- Upright trim on the inner face of a laboratory refrigerator's foamed door, 1,690 mm high. It holds the gasket. 3,000 a year.
- Distances run inward from the door's side edge, and forward from the cabinet's face with the door shut.
- Gasket: a soft barbed dart 27 mm in, 5 mm wide at the neck, 7.4 mm over the barbs, 7.5 mm deep. Its foot rests 12 mm forward.
- The door's outer skin or grip covers the first 12 to 14 mm. A cold stainless panel starts 68 mm in. Both lie 14 mm forward, with foam behind.
- Matching trims meet it at square corners.
- The cabinet's opening starts 80.5 mm in. Little cold air should reach the gasket.
- Hinge axis: 21.5 mm in, 52 mm forward. Near the door's foot a hinge plate stands 6 mm proud of the cabinet.
- Wiped with detergent and 70% ethanol.

The section is the same all along, so I extrude it in PVC with an even 2 mm wall and saw the ends at 45 degrees. The outer edge is 1,690 mm long and the inner one 1,482 mm.

- **Heat:** no metal spans the 54 mm from the warm skin to the cold panel. The strip then laps the panel by another 36 mm.
- **Gasket groove:** 8 mm deep, with a rounded mouth that narrows to 5.8 mm. The soft barbs squeeze through and spread in the wider root.
- **Ridge:** it rises 10 mm at the line of the opening. Its top stops 2 mm short of the cabinet's face, so cold air meets a narrow slit instead of a 12 mm gap.
- **Outer corner:** a 1.5 mm chamfer cuts its swing to a radius of 44.7 mm. The hinge plate is 46 mm from the axis, which leaves 1.3 mm. A sharp corner would leave 0.6 mm.

Resistance to ethanol is to be tested.

The model, in OpenSCAD:

```openscad
// Door stile.

$fn = 96;

DOOR_GAP = 12;
WALL = 2;
DOOR_H = 1690;
GASKET_IN = 16;
GASKET_W = 22;
DART_H = 8;
RIDGE_IN = 78;
RIDGE_W = 22;
RIDGE_H = 10;

length = DOOR_H;
eps = 0.01;

function unit(v) = v / norm(v);
function left(v) = [-v.y, v.x];
function turned(v, angle) = v * cos(angle) + left(v) * sin(angle);

// One skin of the bent sheet, at a depth to the left of the path.
function skin(points, t, r, depth) =
    let (last = len(points) - 1,
         ways = [for (k = [0 : last - 1]) unit(points[k + 1] - points[k])])
    concat(
        [points[0] + left(ways[0]) * depth],
        [for (k = [1 : last - 1])
            let (a = ways[k - 1],
                 b = ways[k],
                 turn = atan2(cross(a, b), a * b),
                 bend = turn > 0 ? r + t : -r,
                 setback = abs(bend) * tan(abs(turn) / 2),
                 centre = points[k] - a * setback + left(a) * bend,
                 steps = ceil($fn * abs(turn) / 360))
            for (j = [0 : steps])
                centre - left(turned(a, turn * j / steps)) * (bend - depth)],
        [points[last] + left(ways[last - 1]) * depth]
    );

// Section of bent sheet. The metal lies left of the path; r is the inside radius.
module strip(points, t, r) {
    near = skin(points, t, r, 0);
    far = skin(points, t, r, t);
    polygon(concat(near, [for (k = [len(far) - 1 : -1 : 0]) far[k]]));
}

// Carries the gasket's groove, and the ridge round the inner panel.
module door_frame_section() {
    groove = GASKET_IN + GASKET_W / 2;
    y = -DOOR_GAP;
    neck = 1.7;
    root = 4.4;
    bevel = 1.5;

    difference() {
        strip([
            [RIDGE_IN + RIDGE_W + 4, y],
            [RIDGE_IN + RIDGE_W, y],
            [RIDGE_IN + RIDGE_W - 4, y + RIDGE_H],
            [RIDGE_IN + 2, y + RIDGE_H],
            [RIDGE_IN, y],
            [groove + neck, y],
            [groove + root, y - DART_H],
            [groove - root, y - DART_H],
            [groove - neck, y],
            [0, y]
        ], WALL, 1);
        // swings past the hinge plate
        polygon([
            [-eps, y + eps],
            [bevel + eps, y + eps],
            [-eps, y - bevel - eps]
        ]);
    }
}

// Room between the 45 degree mitres at both ends.
module mitres() {
    low = -1;
    high = RIDGE_IN + RIDGE_W + 5;
    rotate([90, 0, 0])
        linear_extrude(height = DOOR_GAP + DART_H + WALL + 1)
            polygon([
                [low, -length / 2 + low],
                [high, -length / 2 + high],
                [high, length / 2 - high],
                [low, length / 2 - low]
            ]);
}

intersection() {
    linear_extrude(height = 2 * length, center = true)
        door_frame_section();
    mitres();
}
```
